Front and back of a robot's torso frame, 94 mm apart inside. 400 a year, all alike. Datum: waist axis; y sideways, z up, mm.

M4 screws pass through into:
- base deck, z = 29, y ±42, ±62, ±82; top deck, z = 470, y ±42, ±82
- side walls, y ±101, z 58, 119, 247, 372
- shoulder mounts, centred at y ±155, z = 430, tilted 25° up outward: 4 and 20 inboard, 16 either side.

Carried by M3 screws:
- covers, y ±93, z 46, 102, 140, 300, 450
- boards and computers, y ±61, z 166, 218, 226, 260, 292, 302, 326, 386, 404, 436
- battery rails, on the inside and by 2.9 mm tapping screws instead, y ±92, z 131, 237, 257, 363.

The waist drive, 107 across, stands on the axis from z = 30 to 104, with plugs at its top. The base deck carries it on a tongue, 60 wide and from z = 25 to 33, which passes out through both plates. Eight cable bundles need ties. Each shoulder drive gives 75 N m about its axis.

Everything that this piece holds lies in one plane, so it is a flat 3 mm sheet of 6061. The laser cuts outline, windows and clearance holes in one go. The M3 threads are then drilled and tapped in a jig.

Ears reach out to the shoulder mounts. A shoulder's 75 N m becomes a pair of forces in the two plates, 97 mm apart: 773 N each. About 39 mm from the ear's root, which is 49 mm high, that gives 25 MPa. The weakest place lies behind the root, where a window leaves a strip only 17 mm wide. The force acts 51 mm from the strip's middle and bends it with 39 N m. Even if the strip took all of that in bending, half above the ear and half below, it would have 136 MPa, half of the 276 MPa at which 6061-T6 yields.

The waist drive is wider than the frame is deep and comes 25.6 mm to each side of the middle at the plate. A notch 64 mm wide and up to z = 122 lets it and its plugs through, and the deck's tongue with 2 mm to each side.

The windows leave two upright bars, 15 mm wide, on which all boards and computers are screwed. Pairs of 3.4 mm holes take the cable ties. Every plate has all the holes, so front and back are the same piece.

The model, in build123d:

```python
"""Frame plate. Front and back of the torso's frame; its ears carry the shoulders."""

from types import SimpleNamespace as Sizes
from build123d import *

SHOULDER_OUT, SHOULDER_UP, SHOULDER_TILT = 155, 430, 25
TIE_HOLE, TIE_APART = 3.4, 9  # a cable tie goes through two holes
CLEAR = {2.5: 2.9, 3: 3.4, 4: 4.5, 5: 5.5, 6: 6.6}
XT30 = Sizes(wide=20.2, high=5.2, deep=11, axis=5, plug=10, tie=8, window=23, cable=2.9)  # socket with two power pins of 15 A and two bus pins
SMALL = Sizes(
    name="Small", od=82, length=58,
    pilot=67, mount_circle=75, mount_screw=3, mount_count=6, mount_length=25, mount_head="ISO7380", flange=4, mount_dowel=(3, 16), dowel_angle=60,
    boss=56, boss_long=8, seal=62, spigot=14, out_circle=40, out_screw=4, out_length=12, grip=4.5, dowel=4, dowel_at=17, crank_dowel=(4, 10), crank_dowels=(34, 5),
    bearing=(50, 66, 8), close_screw=2.5, close_length=16, close_sunk=3,
    carrier_back=10.5, ring_flange=(11.5, 13.5), ring_back=18, ring_rim=56, room=70, plate=(22.9, 25.9), plate_d=47, plate_hole=24,
    centres=18, post_at=19.2, legs=(15, 23), plate_screw=(3, 8), pin=(4, 20), needles=(7, 10), washer=(10, 0.3),
    ring_module=0.8, ring_teeth=60, pinion_teeth=15, pinion_shift=0.3, sun_module=0.5, wheels=(18.35, 22.55), sun=(17.8, 22.9, 39), spline=13.2,
    web=(26.5, 28), hub=25, ball=(12, 21, 5), ball_name="6801", balls_at=(26.5, 33), snap=(11.4, 14, 1), disc=(39.5, 41), disc_holes=(28, 6, 9), shank=9,
    stator=68, gap=54, rotor_bore=44, stack=(31, 45), end_turn=2.5, phase_at=30, phase_wire=1.4,
    board_at=48.5, board_d=78, board_circle=72.5, socket=XT30, mouth=31, roof=56.3, cap_circle=76.5, cap_screw=2.5, cap_length=8, cap_grip=3,
    band=(25, 40, 72), pad=(-21, 11, 30), sleeve=(6.5, 5.5), journal=8.5, eye=11,
)
TORSO = Sizes(half=105, inner=47, plate=3, bottom=25, seam=120, top=474, deck=8, side=8, side_top=376, notch=(32, 122), ear=22, corner=6)
COVER = Sizes(wall=2.2, grooves=(205, 290, 335, 400), seams=57, screws=93, upper=(140, 300, 450), lower=(46, 102), gates=(320, 84), scoop=(28, 28, 11))
PLATE_WINDOWS = ((136, 190), (204, 262), (276, 350), (378, 454))
PLATE_TIES = {"packs": (77, 124), "legs": (-12, 129), "motion": (22, 129), "buses": (40, 129), "user": (-6, 371), "lidar": (10, 371), "left arm": (26, 371), "right arm": (-29, 371)}
SIDE_SCREWS = (58, 119, 247, 372)
DECK_SCREWS = (42, 62, 82)
RAIL = 61  # boards and computers stand on two bars of the frame plates
POWER_BOARD = Sizes(wide=140, high=130, at=260, holes=42, pegs=60.4, standoff=6)
COMPUTER = Sizes(wide=112, high=92, thick=24, at=(196, 356), holes=30, ear=2, ports=24, port_at=11)
MODULE = Sizes(wide=24, high=24, thick=12, at=(276, 420), holes=16, ear=2)  # inertial sensor and radio
BATTERY = Sizes(deep=80, high=116, long=182, at=(184, 310), wall=2, face=3, play=0.4, barb=0.8, poles=((0, 0), (0, 22)), pin=(6, 10),
                signals=((0, -12), (0, -16), (0, -20), (0, -24)), signal_pin=1.5, socket_end=(0, -20), button=(17, 12), lamps=(38, 24, 5), grip=(-40, -14))
GUIDE = Sizes(half=96, screws=(92, -53), wall=2.5, ledge=24, top=-42)
SHOULDER_SCREWS = ((-4, 16), (-4, -16), (-20, 16), (-20, -16))
PLANES = {"X": Plane.YZ, "Y": Plane.XZ, "Z": Plane.XY}
X = Vector(1, 0, 0)


def corners(x, y):
    return [(x, y), (-x, y), (-x, -y), (x, -y)]


def tie_holes(x, y):
    return [(x + side * TIE_APART / 2, y) for side in (1, -1)]


def facing(point, z_dir, x_dir=None):
    return Plane(origin=point, z_dir=z_dir, x_dir=x_dir).location


def disc(radius, at=(0, 0)):
    with BuildSketch() as sketch:
        with Locations(at):
            Circle(radius)
    return sketch.sketch


def box(x0, x1, y0, y1, radius=0):
    with BuildSketch() as sketch:
        with Locations(((x0 + x1) / 2, (y0 + y1) / 2)):
            RectangleRounded(abs(x1 - x0), abs(y1 - y0), radius) if radius else Rectangle(abs(x1 - x0), abs(y1 - y0))
    return sketch.sketch


def upward(sketch):
    return Sketch([face if face.normal_at().Z > 0 else -face for face in sketch.faces()])


def polygon(points, radius=0):
    """A polygon whose corners are rounded by their third number, or all by one radius."""
    with BuildSketch() as sketch:
        Polygon(*[p[:2] for p in points], align=None)
        for p in points:
            if r := p[2] if len(p) > 2 else radius:
                fillet(sketch.vertices().sort_by_distance((*p[:2], 0))[0], r)
    return upward(sketch.sketch)


def pad(sketch, axis, a, b, mode=Mode.ADD, draft=0):
    """Extrudes a sketch along an axis from a to b; with draft it narrows toward b."""
    plane = PLANES[axis]
    way = sum(plane.z_dir)
    return extrude(plane.offset(way * a) * sketch, way * (b - a), dir=plane.z_dir, taper=draft, mode=mode)


def chamfered(profile):
    """A profile of (diameter, z), in which a third number chamfers that corner."""
    points = [Vector(p[0] / 2, p[1]) for p in profile]
    outline = []
    for k, p in enumerate(points):
        ends = (points[k - 1], points[(k + 1) % len(points)])
        outline += [p + (q - p).normalized() * profile[k][2] for q in ends] if len(profile[k]) > 2 else [p]
    return [(round(2 * p.X, 6), round(p.Y, 6)) for p in outline]


def turned(profile, at=Location(), mode=Mode.ADD):
    """Revolves a profile about z."""
    return revolve(at * (Plane.XZ * polygon([(d / 2, z) for d, z in chamfered(profile)])), Axis.Z.located(at), mode=mode)


def holes(places, steps):
    """Stepped holes: each step is (diameter, depth), along the z of each place."""
    profile, z = [(0, 0)], 0
    for d, depth in steps:
        profile += [(d, z), (d, depth)]
        z = depth
    with BuildPart() as drill:
        turned([*profile, (0, z)])
    add([place * drill.part for place in places], mode=Mode.SUBTRACT)


def ahead(points, x, way):
    """Places (y, z) on a face square to X."""
    return [facing((x, y, z), X * way) for y, z in points]


SHOULDER = Pos(0, SHOULDER_OUT, SHOULDER_UP) * Rot(SHOULDER_TILT, 0, 0)


def on_ear(along, up):
    """(y, z) of a point on the frame plate's ear, from the shoulder's mounting face."""
    return tuple((SHOULDER * Pos(0, along, up)).position)[1:]


def both_sides(points):
    return [(side * p[0], *p[1:]) for p in points for side in (1, -1)]


def frame_screws():
    """(y, z) of the screws through a frame plate, by what they hold."""
    t = TORSO
    return {"base": both_sides([(y, t.bottom + t.deck / 2) for y in DECK_SCREWS]), "top": both_sides([(y, t.top - t.deck / 2) for y in DECK_SCREWS[::2]]),
            "sides": both_sides([(t.half - t.side / 2, z) for z in SIDE_SCREWS]), "shoulders": both_sides([on_ear(*p) for p in SHOULDER_SCREWS])}


def rail_holes(at, apart):
    return both_sides([(RAIL, at - apart), (RAIL, at + apart)])


def plate_threads():
    covers = both_sides([(COVER.screws, z) for z in COVER.upper + COVER.lower])
    computers = [p for at in COMPUTER.at for p in rail_holes(at, COMPUTER.holes)]
    return covers + computers + rail_holes(POWER_BOARD.at, POWER_BOARD.holes) + [p for at in MODULE.at for p in rail_holes(at, MODULE.holes)]


def frame_plate_outline():
    t = TORSO
    half = [(t.notch[0], t.notch[1], 10), (t.notch[0], t.bottom, 2), (t.half, t.bottom, t.corner), (t.half, 382, 10), (*on_ear(SMALL.flange, -t.ear), 4),
            (*on_ear(SMALL.flange, t.ear), 4), (t.half, 431, 4), (t.half, t.top, 6)]
    outline = polygon(half + [(-y, z, r) for y, z, r in reversed(half)])
    windows = [box(-RAIL + 8, RAIL - 8, a, b, 10) for a, b in PLATE_WINDOWS]
    windows += [box(side * (RAIL + 7), side * (COVER.screws - 5), a, b, 6) for a, b in PLATE_WINDOWS for side in (1, -1)]
    windows += [box(side * 50, side * (COVER.screws - 6), 48, 108, 10) for side in (1, -1)]
    windows += [disc(TIE_HOLE / 2, p) for at in PLATE_TIES.values() for p in tie_holes(*at)]
    windows += [disc(CLEAR[3] / 2, (y, at + z)) for at in BATTERY.at for y, z in corners(*GUIDE.screws)]
    return outline - windows - [disc(CLEAR[4] / 2, p) for group in frame_screws().values() for p in group]


t = TORSO
with BuildPart() as plate:
    pad(frame_plate_outline(), "X", t.inner, t.inner + t.plate)
    holes(ahead(plate_threads(), t.inner, 1), [(3, t.plate)])

result = plate.part
```
